A drive wheel on a 5 t carrier is carried by its hub on one side and needs a second support on the other. This part closes the wheel's rim and carries the journal for that support. With the rim's outer face as datum, the rim has a recess 192 mm in diameter and 10 mm deep, and eight M8 screws on a 172 mm circle. A fixed support block starts 13 mm out. In it sit a lip seal for a 50 mm shaft, from 14 to 22 mm out, and a 6208 ball bearing (40 mm bore, 18 mm wide), from 23.4 to 41.4 mm out. The bearing takes half the wheel's load: 4.3 kN down and 2.6 kN of pull, turning at 50 rpm. The inner ring must be held endways. Two a vehicle, 120 a year.

The resultant is 5.0 kN at the bearing's middle, 32.4 mm from the disc. That bends the 50 mm journal with 162 N m, or 13 MPa, so sizes follow from the seal and bearing, and C45 has plenty in hand.

Disc and journal are turned from one piece, since both must run true to each other. The disc is 191.94 mm in diameter, a close fit in the recess, and 10 mm thick, flush with the rim. Eight 9 mm holes take the screws, whose 8 mm heads stay 5 mm clear of the support block.

The journal starts with a 4 mm taper, runs at 50 mm under the seal, then steps to 40.02 mm for a light press fit in the bearing. The step is the bearing's shoulder. The end stops 0.5 mm short of the inner ring's face, so a washer on the M10 thread in the end clamps the ring and not the shaft.

The part in build123d (millimetres):

```python
"""Wheel cover."""

from functools import cache
from math import cos, radians, sin
from build123d import *

def bolt_circle(d, count, start=0):
    return [(d / 2 * cos(radians(a)), d / 2 * sin(radians(a))) for a in (start + 360 * k / count for k in range(count))]


PLATE_25 = 25.4
PITCH = {3: 0.5, 4: 0.7, 5: 0.8, 6: 1, 8: 1.25, 10: 1.5, 12: 1.75, 16: 2, 20: 2.5}  # ISO 261 coarse
CLEAR = {3: 3.4, 4: 4.5, 5: 5.5, 6: 6.6, 8: 9, 10: 11, 12: 13.5, 16: 17.5}  # ISO 273 medium
LEAD_IN = 0.5
WHEEL_W = 90
RIM_RECESS = 192
COVER_T = 10
RIM_SCREWS = bolt_circle(172, 8)
BLOCK_X = 58
BLOCK_FACE = BLOCK_X + PLATE_25
BEARING_ID = 40
BEARING_W = 18
BEARING_PROUD = 3
SEAL_ID = 50
BEARING_X = BLOCK_FACE + BEARING_PROUD - BEARING_W
STUB_THREAD = (10, 20)


def turned(*profile, axis=Axis.Z):
    """A body of revolution from its half section: (radius, height) about z, or (length, radius) about x."""
    with BuildPart() as body:
        with BuildSketch(Plane.XZ):
            Polygon(*profile, align=None)
        revolve(axis=axis)
    return body.part


@cache
def tapped(size, depth):
    """A blind thread going down from z = 0, drilled three pitches deeper."""
    core, floor = round(size - PITCH[size] + 0.01, 1) / 2, depth + 3 * PITCH[size]
    return turned((0, 0), (size / 2, 0), (size / 2, -depth), (core, -depth), (core, -floor), (0, -floor - 0.6 * core))


STUB_END = BEARING_X + BEARING_W - 0.5


@cache
def make_wheel_cover():
    """Closes the rim and carries the stub for the second bearing; z points away from the wheel.
    z = 0 is the wheel's middle, so the rim's outer face is z = 45."""
    r, face, seal, seat = (RIM_RECESS - 0.06) / 2, WHEEL_W / 2, SEAL_ID / 2, (BEARING_ID + 0.02) / 2
    with BuildPart() as cover:
        add(turned((0, face - COVER_T), (r - 1, face - COVER_T), (r, face - COVER_T + 1), (r, face), (seal + 4, face), (seal, face + 4), (seal, BEARING_X - 1.5), (seal - LEAD_IN, BEARING_X),
                   (seat, BEARING_X), (seat, STUB_END - 1), (seat - 1, STUB_END), (0, STUB_END)))
        with Locations((0, 0, STUB_END)):
            add(tapped(*STUB_THREAD), mode=Mode.SUBTRACT)
        with Locations(*RIM_SCREWS):
            Hole(CLEAR[8] / 2)
    return cover.part


result = make_wheel_cover()
```
